A robot's wrist head hangs between two cheeks of the forearm. On one side a reducer's output must be tied to the cheek, and the fast input shaft must run through the same spot. Distances run outward from the wrist centre, in mm.
- Reducer output: face at 50, bore 40, twelve M4 threads on a 72 circle. Its wave generator ends at 28.
- Cheek: 80 bore from 50 to 60, then a recess 97 across to the outer face at 63; twelve M4 threads on an 88 circle, half a pitch round from the others.
- Input shaft: ball bearings 15 x 28 x 7 at 42 and 58, a circlip outside, and a lip seal 28 x 7 at 33.
- A belt pulley turns beyond 69; its hub, 26 across, starts at 66.5.
- The head is already between the cheeks when this part goes in.
- Peak torque 127 N m.

The part has to enter from outside and be screwed from outside, so every diameter behind the flange steps down toward the middle. That makes it a turned piece. C45 gives firm bearing seats and bears the screw heads.

A neck of 39.96 centres in the reducer's bore and stops 5 short of the wave generator. A body of 79.96 fills the cheek's bore, and a flange 96 across and 4 thick lies in the recess. Twelve long M4 pass through 14 mm of steel into the reducer, and twelve short ones hold the flange to the cheek. At 127 N m the inner circle carries 127 / 0.036 / 12 = 294 N a screw and the outer one 240, so friction holds both.

Inside, a rib of 24 bore and 2 mm width parts the seal from the inner bearing and gives it a stop. The outer bearing is kept by a circlip groove 29.4 across. A collar 40 across carries that groove and ends at 68, clear of the pulley.

The part in OpenSCAD (millimetres):

```openscad
// J5 hub.

$fn = 96;

CLEARANCE = 4.5;  // ISO 273 medium, for M4
LEAD = 0.5;  // lead-in chamfer of seats, spigots and shaft ends
FIT = 0.04;  // play of a spigot in its H7 seat
eps = 0.01;

J5_OUTPUT_D = 80;
J5_BORE = 40;
CHEEK_INSIDE = 50;
PULLEY_SEAT = 65;
CIRCLIP_D = 29.4;
CIRCLIP_GROOVE = 1.3;
SIDE_BEARING = 42;
WRIST_SEAL = [33, 40];  // a lip seal keeps the wrist's grease from each belt

SHAFT_D = 28;
SHOULDER_D = 24;
FLANGE_D = 96;
FLANGE = [60, 64];
COLLAR_D = 40;
END = 68;

HUB_SCREW_CIRCLE = 88;
HUB_SCREW_GRIP = 4;
J5_OUTPUT_CIRCLE = 72;
J5_OUTPUT_GRIP = 14;

// The (radius, z) corners from bottom to top, with the outer corners chamfered.
outside = [
    [(J5_BORE - FIT) / 2 - LEAD, WRIST_SEAL[0]],
    [(J5_BORE - FIT) / 2, WRIST_SEAL[0] + LEAD],
    [(J5_BORE - FIT) / 2, CHEEK_INSIDE],
    [(J5_OUTPUT_D - FIT) / 2 - LEAD, CHEEK_INSIDE],
    [(J5_OUTPUT_D - FIT) / 2, CHEEK_INSIDE + LEAD],
    [(J5_OUTPUT_D - FIT) / 2, FLANGE[0]],
    [FLANGE_D / 2 - LEAD, FLANGE[0]],
    [FLANGE_D / 2, FLANGE[0] + LEAD],
    [FLANGE_D / 2, FLANGE[1] - LEAD],
    [FLANGE_D / 2 - LEAD, FLANGE[1]],
    [COLLAR_D / 2, FLANGE[1]],
    [COLLAR_D / 2, END - LEAD],
    [COLLAR_D / 2 - LEAD, END]
];

// The bore's corners from top to bottom.
shaft_bore = [
    [SHAFT_D / 2 + LEAD, END],
    [SHAFT_D / 2, END - LEAD],
    [SHAFT_D / 2, PULLEY_SEAT + CIRCLIP_GROOVE],
    [CIRCLIP_D / 2, PULLEY_SEAT + CIRCLIP_GROOVE],
    [CIRCLIP_D / 2, PULLEY_SEAT],
    [SHAFT_D / 2, PULLEY_SEAT],
    [SHAFT_D / 2, SIDE_BEARING],
    [SHOULDER_D / 2 + LEAD, SIDE_BEARING],
    [SHOULDER_D / 2, SIDE_BEARING - LEAD],
    [SHOULDER_D / 2, WRIST_SEAL[1] + LEAD],
    [SHOULDER_D / 2 + LEAD, WRIST_SEAL[1]],
    [SHAFT_D / 2, WRIST_SEAL[1]],
    [SHAFT_D / 2, WRIST_SEAL[0] + LEAD],
    [SHAFT_D / 2 + LEAD, WRIST_SEAL[0]]
];

// Clearance holes on a pitch circle, down through the flange by the screws' grip.
module clear_holes(diameter, count, grip, start = 0) {
    for (k = [0 : count - 1])
        rotate([0, 0, start + 360 * k / count])
            translate([diameter / 2, 0, FLANGE[1] - grip - eps])
                cylinder(d = CLEARANCE, h = grip + 2 * eps);
}

module hub() {
    difference() {
        rotate_extrude()
            polygon(concat(outside, shaft_bore));
        clear_holes(HUB_SCREW_CIRCLE, 12, HUB_SCREW_GRIP, 15);
        clear_holes(J5_OUTPUT_CIRCLE, 12, J5_OUTPUT_GRIP);
    }
}

hub();
```
